Please design the tread drum for our rover's wheels. We need six a year. The axle runs 65 mm above the ground. From the wheel's middle plane, the leg's face starts 60 mm to one side, and the drum must turn clear of it. The wheel has 0.8 mm of end float toward the leg.

Inside is a spider with eight spokes at 45°, 8 mm square, lying in the middle plane and ending at a radius of 57.3 mm. On each spoke end stands a pin head, 7.08 mm across and 7.4 mm high, which must key into the drum and not touch the ground.

A wheel may carry 44 N, and the motor can put 2.07 N m through it at stall. The ground is dry sand, gravel and hard floor. The tread should look like linked kit track of about 8 mm pitch.

The radius follows from the axle height: 65 mm. I make the drum 117 mm wide, which leaves 1.5 mm to the leg, and still 0.7 mm when the wheel has floated toward it.

Six drums justify no mould, and the tread has many small undercuts, so it is sintered PA12. Fifteen rings, each 7.8 mm wide, are fused into one piece. Each has 48 round ribs of 7.4 mm on a 61.3 mm radius, which gives a pitch of 8.0 mm. A 1.6 mm band joins the ribs and leaves grooves 2.9 mm deep for grip. Links fill every other gap, and shift by one gap from ring to ring.

A 4 mm hole runs through every rib from end to end. It saves material, and loose powder can be blown out of it.

The middle ring has eight radial seats, reamed to 7 mm, so the pin heads press in by 0.08 mm. They end at 64.7 mm, just under the tread. At stall the torque puts 2.07/(8 × 0.061) = 4.2 N on each. The wheel's load of 44 N and the ground's push of 2.07/0.065 = 32 N come on top, together 54 N. The heads can slide along their seats, so they carry this only sideways, and the most loaded one takes a quarter, 14 N. That makes 18 N in all, still little for a head 7 mm across.

The part in build123d (millimetres):

```python
"""Wheel drum."""

from functools import cache
from build123d import *

WHEEL_R = 65
WHEEL_ROWS, WHEEL_RINGS, RING_W, LINK_T = 48, 15, 7.8, 7.4
SPOKES, SPOKE_END = 8, 57.3
STOP_HEAD_D = 7
AXES = {"x": Vector(1, 0, 0), "y": Vector(0, 1, 0), "z": Vector(0, 0, 1)}


def across(axis, at):
    return {"x": Plane.YZ.offset(at), "y": Plane.XZ.offset(-at), "z": Plane.XY.offset(at)}[axis]


def spot(axis, at, point):
    return across(axis, at).from_local_coords(tuple(point))


def rods(axis, start, end, points, d):
    return [Solid.make_cylinder(d / 2, abs(end - start), Plane(spot(axis, min(start, end), p), z_dir=AXES[axis])) for p in points]


def laid(place, solids):
    return [place * s for s in solids]


def cut(*features):
    add([s for f in features for s in f], mode=Mode.SUBTRACT)


@cache
def make_wheel_drum():
    """Rings of two-hole links on 48 axles, in one piece; z is the wheel's axis."""
    pitch, half = WHEEL_R - LINK_T / 2, WHEEL_RINGS * RING_W / 2
    turn = 360 / WHEEL_ROWS
    with BuildPart() as ring:
        with BuildSketch():
            Circle(pitch + 0.8)
            Circle(pitch - 0.8, mode=Mode.SUBTRACT)
            with PolarLocations(pitch, WHEEL_ROWS):
                Circle(LINK_T / 2)
            with PolarLocations(pitch - 0.4, WHEEL_ROWS // 2, start_angle=turn / 2):
                Rectangle(5.8, 7.2)  # a link fills every other gap
            with PolarLocations(pitch, WHEEL_ROWS):
                Circle(2, mode=Mode.SUBTRACT)
        extrude(amount=RING_W)
    rings = [Pos(0, 0, k * RING_W - half) * Rot(0, 0, k % 2 * turn) * ring.solid() for k in range(WHEEL_RINGS)]
    with BuildPart() as middle:
        add(rings.pop(WHEEL_RINGS // 2))
        cut(*(laid(Rot(0, 0, 360 * k / SPOKES), rods("x", SPOKE_END - 1, WHEEL_R + 1, [(0, 0)], STOP_HEAD_D)) for k in range(SPOKES)))
    with BuildPart() as drum:
        add(middle.solid().fuse(*rings, glue=True))
    return drum.part


result = make_wheel_drum()
```
